A cabinet door carries an oak relief of four tall openings, and this part is their common sill. It is glued to veneered MDF in a recess 452 mm wide and 6 mm deep, with the door's edging below it and at both ends. Straight upright bars stand on it, their lower ends 38 mm above the lower edging: three are 32 mm wide, at 0 and ±106 mm from the door's centreline, and two run from ±196 mm to the edging. They have 3 mm, 45 degree bevels towards the openings. Dust must wipe out of the corners, and seasonal humidity mustn't break the glue joint. The yearly need is 6,000.

Wiping out dust asks for rounded corners, and a router cutter leaves them anyway. I give the openings 8 mm radii at the bottom.

The sill itself is 30 mm high, about as wide as the outer bars. Above it, short legs rise 8 mm, just to the end of the radii. The curves thus lie wholly in this part, and the upright bars meet it with plain square ends.

It is one piece of solid oak, 451.8 mm long, 37.9 mm high and 6 mm thick, with 0.1 mm of play at each edging. The grain runs along the length, so only 38 mm of oak moves across the grain on the MDF, and the glue can take that. A 3 mm bevel runs round the openings to meet those on the bars. The part is routed from the front in planed oak.

The part in FreeCAD (millimetres):

```python
"""Facing foot. The origin is the middle of the door's front, 257.5 mm above the lower edging; z points up and y into the door."""

import FreeCAD as App
import Part
from FreeCAD import Vector

WIDTH = 1410
CASE_H = 555
BOARD = 15
INNER_W, INNER_H = WIDTH - 2 * BOARD, CASE_H - 2 * BOARD
EDGING = 2                                        # each board is cut this much smaller at an edged side
FIT = 0.2                                         # play of what is glued into a housing
GAP = 3
DOOR_W = (INNER_W - 4 * GAP) / 3
DOOR_H = INNER_H - 2 * GAP
FACING_T = 6
SLAB_W = DOOR_W - 2 * EDGING
SLAB_H = DOOR_H - 2 * EDGING
ARCHES = 4
ARCH_MARGIN, ARCH_R, ARCH_BEVEL = 32, 8, 3
ARCH_PITCH = (DOOR_W - ARCH_MARGIN) / ARCHES
ARCH_W, ARCH_H = ARCH_PITCH - ARCH_MARGIN, DOOR_H - 2 * ARCH_MARGIN
ARCH_FOOT = ARCH_R - ARCH_H / 2                   # stiles and muntins run up from this height

# the foot ends below the round heads, so plain openings will do
arch = Part.makeBox(ARCH_W, FACING_T, ARCH_H, Vector(-ARCH_W / 2, 0, -ARCH_H / 2))
arch = arch.makeFillet(ARCH_R, [e for e in arch.Edges if e.BoundBox.YLength > FACING_T / 2])
arches = [
    arch.translated(Vector((i - (ARCHES - 1) / 2) * ARCH_PITCH, 0, 0))
    for i in range(ARCHES)
]

width, height = SLAB_W - FIT, SLAB_H - FIT
rail = Part.makeBox(width, FACING_T, height, Vector(-width / 2, 0, -height / 2)).cut(arches)

# bevel the openings at the front
x, z = ARCHES * ARCH_PITCH / 2, ARCH_H / 2 + 1
front_edges = []
for edge in rail.Edges:
    c = edge.CenterOfMass
    if abs(c.y) < 0.001 and abs(c.x) < x and abs(c.z) < z:
        front_edges.append(edge)
rail = rail.makeChamfer(ARCH_BEVEL, front_edges)

above = Part.makeBox(WIDTH, WIDTH, WIDTH, Vector(-WIDTH / 2, -WIDTH / 2, ARCH_FOOT))

result = rail.cut(above)
Part.show(result)
```
